This part closes the discharge end of a screw compressor's rotor housing, over the thrust bearings. Depths count from the housing's face; y runs across and z up from the first rotor's axis. The second axis is at y = 45 mm.

- **Bearings:** on each axis a 40 mm outer ring ends at a depth of 13 mm. It must stay free radially.
- **Springs:** a wave washer with four waves, 33 × 39.5 mm, presses on each ring with 240 N when 2 mm high. The part backs it.
- **Turning parts:** a 28 mm lock nut reaches 18 mm, the shaft's end 20 mm.
- **Oil:** both bearings drain into a 4 mm hole in the housing at (22.5, 17).
- **Joint:** a 0.5 mm gasket, open 41 mm wide round both axes; M6 threads at (−37, 0), (82, 0), (−16, ±33) and (61, ±33).
- **Load:** 12 bar, 110 °C.
- **Room:** 45 mm deep; a hose rises behind.
- **Quantity:** 1,500 a year.

Two bearing chambers, a way for oil between them and a bolted flange make a shape that suits casting. At 1,500 a year a permanent die is reasonable, so the cover is gravity die cast in A356 with at least 2.5° of draft. Only the joint face, the bearing rooms and the screw holes are machined.

Each bearing room is bored to 41 mm, which leaves 0.5 mm all round the ring. The spring's seat lies 14.5 mm behind the cover's face: with the gasket that is 15 mm from the housing, 2 mm past the ring, where the washer gives its 240 N.

Behind each seat a cast hollow goes on to 22 mm, 2.5 mm clear of the shaft's end. A recess between the two chambers leads their oil to the drain hole. The end wall is 6 mm thick.

The recess ends 14 mm behind the cover's face, so that the seats at 14.5 mm are whole; the oil reaches it between the washer's waves. A recess as deep as the hollows would break each spring's seat over about 55°. A crest of the washer that stood there would have nothing behind it, and up to a quarter of the 240 N would be lost.

Pressure acts on 3,165 mm²: 1.2 × 3,165 = 3.8 kN. With 480 N from the springs, each of the six M6 screws carries about 0.71 kN through the 11 mm flange.

CAD program (CadQuery, mm):

```python
"""End cover.

x = 0 is the cover's own joint face, a gasket's 0.5 mm from the housing's, and the cover reaches towards -x.
Only HOUSING_XS and THRUST_XS count x from another origin, inside the housing.
"""

import math
import cadquery as cq

CLEAR = {3: 3.4, 4: 4.5, 5: 5.5, 6: 6.6, 8: 9, 10: 11}
GASKET_T = 0.5
DIE_DRAFT = 2.5
DIE_STOCK = 1.5  # left on castings for machining

ROTOR_GAP = 45
HOUSING_XS = (-78, 52)
BARREL_R = 34.5
BOSS_R = 10
NU203 = (17, 40, 12)
THRUST_SPACER = (17.1, 24, 1)  # DIN 988, between the inner rings: it parts the outer rings, so that the spring's force goes through both rows of balls
THRUST_XS, THRUST_BORE = (HOUSING_XS[0], HOUSING_XS[0] - THRUST_SPACER[2] - NU203[2]), NU203[1] + 1
THRUST_OUT = THRUST_XS[0] - THRUST_XS[1]
WAVE_SPRING = (33, 39.5, 0.6)
WAVE_ROOM = 2
RECESS_DEPTH = THRUST_OUT + WAVE_ROOM - GASKET_T - 0.5  # the oil recess ends short of the springs' seats, which stay whole
END_COVER_T, END_COVER_H = 11, 28
END_BOLTS = [(-37, 0), (-16, -33), (61, -33), (82, 0), (61, 33), (-16, 33)]
ROTOR_SPOTS = [(0, 0), (ROTOR_GAP, 0)]


def hull(circles):
    """The taut outline round circles (u, v, radius), listed anticlockwise."""
    tangents = []
    for (u0, v0, r0), (u1, v1, r1) in zip(circles, [*circles[1:], circles[0]]):
        a = math.atan2(v1 - v0, u1 - u0) - math.acos((r0 - r1) / math.hypot(u1 - u0, v1 - v0))
        tangents.append([(u + r * math.cos(a), v + r * math.sin(a)) for u, v, r in ((u0, v0, r0), (u1, v1, r1))])
    path = cq.Workplane("XY").moveTo(*tangents[0][0])
    for ends, following in zip(tangents, [*tangents[1:], tangents[0]]):
        path = path.lineTo(*ends[1]).tangentArcPoint(following[0], relative=False)
    return path.wire().val()


def twin(r):
    return hull([(0, 0, r), (ROTOR_GAP, 0, r)])


def boss_pairs(inset):
    """The six screw bosses of the discharge end, joined two and two; upright pairs are widest at the height of the axes."""
    r = BOSS_R - inset
    bosses = [(*bolt, r) for bolt in END_BOLTS]
    return [hull(bosses[::3]), *(hull([bosses[k], (bosses[k][0], 0, r + 1), bosses[-k], (bosses[k][0], 0, r + 1)]) for k in (1, 2))]


def end_outline(inset):
    """The barrel with its six screw bosses, drawn in by inset."""
    sketch = cq.Sketch().face(twin(BARREL_R + 1 - inset))
    for pair in boss_pairs(inset):
        sketch = sketch.face(pair)
    corners = cq.selectors.BoxSelector(
        (END_BOLTS[0][0] + 1, 5 - BARREL_R, -1), (END_BOLTS[3][0] - 1, BARREL_R - 5, 1)
    )
    return sketch.clean().vertices(corners).fillet(3 + inset).reset()


def bearing_outline(inset):
    """The raised housing round both bearings, drawn in by inset."""
    return cq.Sketch().face(twin(30.3 - inset))


def hollow_outline(inset):
    """The hollow behind the first rotor's bearings, drawn in by inset."""
    return cq.Sketch().circle(WAVE_SPRING[0] / 2 + 1 - inset)


def recess_outline(inset):
    """The oil recess between the bearing rooms, drawn in by inset."""
    return cq.Sketch().push([(ROTOR_GAP / 2, 8)]).circle(12 - inset).reset()


def drafted(outline, depth, draft):
    """A solid that narrows from the parting towards -x."""
    end = outline(depth * math.tan(math.radians(draft)))
    return (
        cq.Workplane("YZ", origin=(DIE_STOCK, 0, 0))
        .placeSketch(outline(0), end.moved(cq.Location((0, 0, -depth))))
        .loft(ruled=True)
    )


def end_cover_casting():
    housing = drafted(bearing_outline, END_COVER_H + DIE_STOCK, DIE_DRAFT).faces("<X").edges().fillet(4)
    body = housing.union(drafted(end_outline, END_COVER_T + DIE_STOCK, DIE_DRAFT))

    # the seam between housing and flange
    seam = body.faces("|X").faces(">X[1]").val().innerWires()[0].Edges()
    body = body.newObject(seam).fillet(1.5)

    # a hollow behind each spring's seat, and the shallower oil recess between them
    hollow = drafted(hollow_outline, END_COVER_H + DIE_STOCK - 6, DIE_DRAFT + 0.5).faces("<X").edges().fillet(4)
    recess = drafted(recess_outline, RECESS_DEPTH + DIE_STOCK, DIE_DRAFT + 0.5).faces("<X").edges().fillet(2)
    return body.cut(hollow).cut(hollow.translate((0, ROTOR_GAP, 0))).cut(recess)


part = end_cover_casting().cut(cq.Workplane("YZ").rect(300, 300).extrude(2 * DIE_STOCK))

# room for bearing and spring
part = part.cut(cq.Workplane("YZ").pushPoints(ROTOR_SPOTS).circle(THRUST_BORE / 2).extrude(-THRUST_OUT))
part = part.cut(
    cq.Workplane("YZ")
    .pushPoints(ROTOR_SPOTS)
    .circle((WAVE_SPRING[1] + 0.2) / 2)
    .extrude(-(THRUST_OUT + WAVE_ROOM - GASKET_T))
)

# screws
part = part.cut(cq.Workplane("YZ").pushPoints(END_BOLTS).circle(CLEAR[6] / 2).extrude(-(END_COVER_T + 0.5)))

result = part
```
